A hinged window covers the 456 x 268 mm opening in a cabinet's control door, so that the instruments behind stay visible and dust stays out (IP54); this part frames its clear pane of 522 x 296 x 3 mm. From the opening's centre and the door's outer face, it closes on a foam strip 8 mm wide and 4.5 mm thick with an outline of 593 x 338 mm, and turns through 95° on two weld-on hinges at heights of ±110 mm, whose axis lies 301.5 mm to the left and 6.5 mm in front. A latch 19 mm in diameter with two flats 16 mm apart sits 276 mm to the right; its 30 mm cam turns 21.5 mm behind the face that holds it and enters a keeper on the door, which starts 297 mm to the right and takes the cam 33.5 mm in front. We need 30 a year.

Keeper and latch set the depth: the face must lie 33.5 + 21.5 = 55 mm in front of the door. A shallow box folded from 1.5 mm DC01 gives that, and steel takes the weld-on hinges.

The flanges are 52 mm deep. They stop 3 mm from the door and squeeze the 4.5 mm foam to 3 mm. The outside, 590 x 335 mm, puts the rim on the strip all round and leaves 2 mm to the keeper. The flanges meet at the corners and are welded tight, because an open corner would let dust in past the foam.

The view is 510 x 272 mm, larger than the door's opening. The pane is glued behind it on a land 6 mm wide at the sides and 12 mm at top and bottom.

The latch's hole has flats against turning. A 40 x 9 mm slot lets the cam out, but alone it would also let dust in and miss IP54. So a hood inside covers latch and slot: 1 mm steel sheet, 31 mm wide, 50 mm high and 32 mm deep inside, and open toward the face and the right flange. It reaches from 15 mm below the latch's axis to 35 mm above, so the cam turns freely in it, and its side stands 0.5 mm beside the pane. Its free corners are rounded by 1.5 mm to sit in the fold. It is a piece of its own, sealed to face and flange with silicone once the cam is on; the model below shows it in place.

The part in CadQuery (millimetres):

```python
"""Window frame.

x = y = 0 is the centre of the door's opening; z = 0 is the window's outer face, 55 mm in front of the door, and z points away from the door.
"""

import cadquery as cq

TRAY_T = 1.5
BOX_DOOR_PROUD = 20
WINDOW_W, WINDOW_H, WINDOW_PROUD = 590, 335, 55
WINDOW_OPENING = (510, 272)
WINDOW_GAP = 3
LOCK_M = 19
LOCK_FLAT = 16
CAM_GRIP = BOX_DOOR_PROUD + TRAY_T
CAM_SLOT = 8
WINDOW_LATCH = (WINDOW_W / 2 - 19, 0)
HOOD_W, HOOD_H, HOOD_DEEP, HOOD_T = 31, 50, 32, 1  # inside, and its sheet
HOOD_Y = 10  # its middle, over the latch's axis
HOOD_BITE = 0.5  # drawn so far into face and flange, so that the bodies join


def folded(across, along, deep, t):
    """A sheet with two flanges toward -z, folded along y; the inner radius is t."""
    base = cq.Workplane("XY", origin=(0, 0, -deep))
    outer = base.box(across, along, deep, centered=(True, True, False)).edges("|Y and >Z").fillet(2 * t)
    inner = base.box(across - 2 * t, along, deep - t, centered=(True, True, False)).edges("|Y and >Z").fillet(t)
    return outer.cut(inner)


def tray(wide, high, deep):
    """A sheet with four flanges toward -z and open, relieved corners."""
    sides = folded(wide, high - 4 * TRAY_T, deep, TRAY_T)
    ends = folded(high, wide - 4 * TRAY_T, deep, TRAY_T).rotate((0, 0, 0), (0, 0, 1), 90)
    return sides.union(ends)


frame = tray(WINDOW_W, WINDOW_H, WINDOW_PROUD - WINDOW_GAP)

for turn, across, along in ((0, WINDOW_W, WINDOW_H), (90, WINDOW_H, WINDOW_W)):
    flanges = (
        cq.Workplane("XY", origin=(0, 0, WINDOW_GAP - WINDOW_PROUD))
        .rarray(across - TRAY_T, 1, 2, 1)
        .rect(TRAY_T, along - 2 * TRAY_T - 0.2)
        .extrude(WINDOW_PROUD - WINDOW_GAP - 2 * TRAY_T - 1)
        .rotate((0, 0, 0), (0, 0, 1), turn)
    )
    frame = frame.union(flanges)  # the flanges meet corner to corner, and are welded tight

opening = cq.Workplane("XY").rect(*WINDOW_OPENING).extrude(-TRAY_T).edges("|Z").fillet(8)
frame = frame.cut(opening)

lock_hole = (
    cq.Workplane("XY")
    .center(*WINDOW_LATCH)
    .circle(LOCK_M / 2 + 0.1)
    .extrude(-TRAY_T)
    .intersect(
        cq.Workplane("XY").center(*WINDOW_LATCH).rect(LOCK_M + 1, LOCK_FLAT + 0.2).extrude(-TRAY_T)
    )
)
frame = frame.cut(lock_hole)

cam_slot = cq.Workplane("XY", origin=(WINDOW_W / 2, 8, -CAM_GRIP - CAM_SLOT)).rect(8, 40).extrude(CAM_SLOT + 1)
frame = frame.cut(cam_slot)  # the cam passes here

hood, room = (
    cq.Workplane("XY", origin=(WINDOW_W / 2 - TRAY_T - HOOD_W - t, HOOD_Y, -TRAY_T - HOOD_DEEP - t))
    .box(HOOD_W + t + HOOD_BITE, HOOD_H + 2 * t, HOOD_DEEP + t + HOOD_BITE, centered=(False, True, False))
    for t in (HOOD_T, 0)
)
frame = frame.union(hood.cut(room))  # keeps out the slot's dust; sealed in with silicone once the cam is on

result = frame
```
